Behind the bridge beam of a filling machine, a cable chain rolls out and back with the moving head. It needs something to lie on. Datum: the beam's far end, underside and centre line; x along the beam, y rearward, z up.

- The beam's rear face is at y 50, with M4 threads 7.6 deep at x 40, 200 and 360, z 17.
- The chain is 34 wide and centred on y 95. Its lower run lies on z 8, from x 27 to 357.
- Two M3 screws from above hold its fixed end at x 349, y 84 and 106.
- A cable duct starts at x 400. The head's carriage passes above z 48.
- The chain weighs under 10 N, but a hand may lean on the outer edge with 50 N.
- One per machine, 200 a year.

A long, lightly loaded ledge is a natural bent sheet: 1.9 mm DC01, laser cut, bent and powder coated.

One flange rises against the beam to z 23 and takes the three M4 screws. The shelf runs out to y 118, and a lip there stands 7 mm above it to keep the chain from wandering off. It also stiffens the free edge.

A hand pushing 50 N at the edge acts 68 mm from the beam. If only 100 mm of the length carries it, the bend sees about 57 MPa, well within the steel.

The length of 393 mm supports the whole lower run and ends 7 mm before the duct. The sheet is too thin for a good M3 thread, so the chain's fixed end gets 4.2 mm holes for pressed-in nuts. A further 4.5 mm hole at x 353, y 107 cuts into the one at y 106, so that its nut lacks a full rim to grip. Nothing is fastened through this further hole, and the chain's end covers it: it must be left out before the sheet is cut.

The model, in CadQuery:

```python
"""Chain shelf."""

import cadquery as cq

THICK_SHEET = 1.9
CLEAR = {3: 3.4, 4: 4.5, 5: 5.5, 6: 6.6, 8: 9.0}  # ISO 273, medium
CLINCH = {3: (4.2, 6.3, 1.5), 4: (5.4, 7.9, 2)}  # self-clinching nuts: hole, body, height
EDGE_BREAK = 0.3  # brushed onto the cut edges of pieces that are too large to tumble


def grid(us, vs):
    return [(u, v) for u in us for v in vs]


def both(half, middle=0):
    return (middle - half, middle + half)


def row(count, pitch, middle=0):
    return [middle + (k - (count - 1) / 2) * pitch for k in range(count)]


SIDE = 200
COLUMN_X = 515
HEAD_AXIS = cq.Location((COLUMN_X, SIDE, 505), (0, 0, 1), -90)
BED_W = 100
SHELF_X, SHELF_Y, SHELF_Z, SHELF_LIP = (0, 393), 118, 8, 15
SHELF_SCREWS, SHELF_HOLE = grid(row(3, 160, 200), (17,)), (353, 107)
HEAD_CHAIN = dict(width=34, radius=22, lower=330, upper=130)
HEAD_CHAIN_AT = cq.Location((610, 173, 513), (0, 0, 1), 90)


def moved(place, pattern):
    """A hole pattern of a part at that place, as seen along Z."""
    return [(place * cq.Location((u, v, 0))).toTuple()[0][:2] for u, v in pattern]


def chain_bolts(chain, end):
    return grid((8 - chain[end],), both(chain["width"] / 2 - 6))


def is_cut_edge(edge):
    """Outline of the sheet piece on both of its faces, without the short edges across the thickness."""
    middle = edge.Center()
    at_end = min(abs(middle.x - x) for x in SHELF_X) < 0.01
    at_top = middle.z > SHELF_LIP - 0.01
    return (at_end or at_top) and edge.Length() > THICK_SHEET + 0.01


under = SHELF_Z - THICK_SHEET
back, front = BED_W / 2, SHELF_Y

# bent strip
shelf = (
    cq.Workplane("YZ", origin=(SHELF_X[0], 0, 0))
    .polyline(
        [
            (back, 23),
            (back, under),
            (front, under),
            (front, SHELF_LIP),
            (front - THICK_SHEET, SHELF_LIP),
            (front - THICK_SHEET, SHELF_Z),
            (back + THICK_SHEET, SHELF_Z),
            (back + THICK_SHEET, 23),
        ]
    )
    .close()
    .extrude(SHELF_X[1] - SHELF_X[0])
)
shelf = shelf.edges("|X").filter(lambda e: abs(e.Center().z - SHELF_Z) < 0.01).fillet(THICK_SHEET)
shelf = shelf.edges("|X").filter(lambda e: abs(e.Center().z - under) < 0.01).fillet(2 * THICK_SHEET)
shelf = shelf.edges().filter(is_cut_edge).chamfer(EDGE_BREAK)

# holes
screws = (
    cq.Workplane("XZ", origin=(0, back - 5, 0))
    .pushPoints(SHELF_SCREWS)
    .circle(CLEAR[4] / 2)
    .extrude(-10)
)
shelf_hole = (
    cq.Workplane("XY", origin=(0, 0, under))
    .pushPoints([SHELF_HOLE])
    .circle(CLEAR[4] / 2)
    .extrude(THICK_SHEET)
)
chain_holes = (
    cq.Workplane("XY", origin=(0, 0, under))
    .pushPoints(moved(HEAD_AXIS.inverse * HEAD_CHAIN_AT, chain_bolts(HEAD_CHAIN, "lower")))
    .circle(CLINCH[3][0] / 2)
    .extrude(THICK_SHEET)
)

result = shelf.cut(screws).cut(shelf_hole).cut(chain_holes)
```
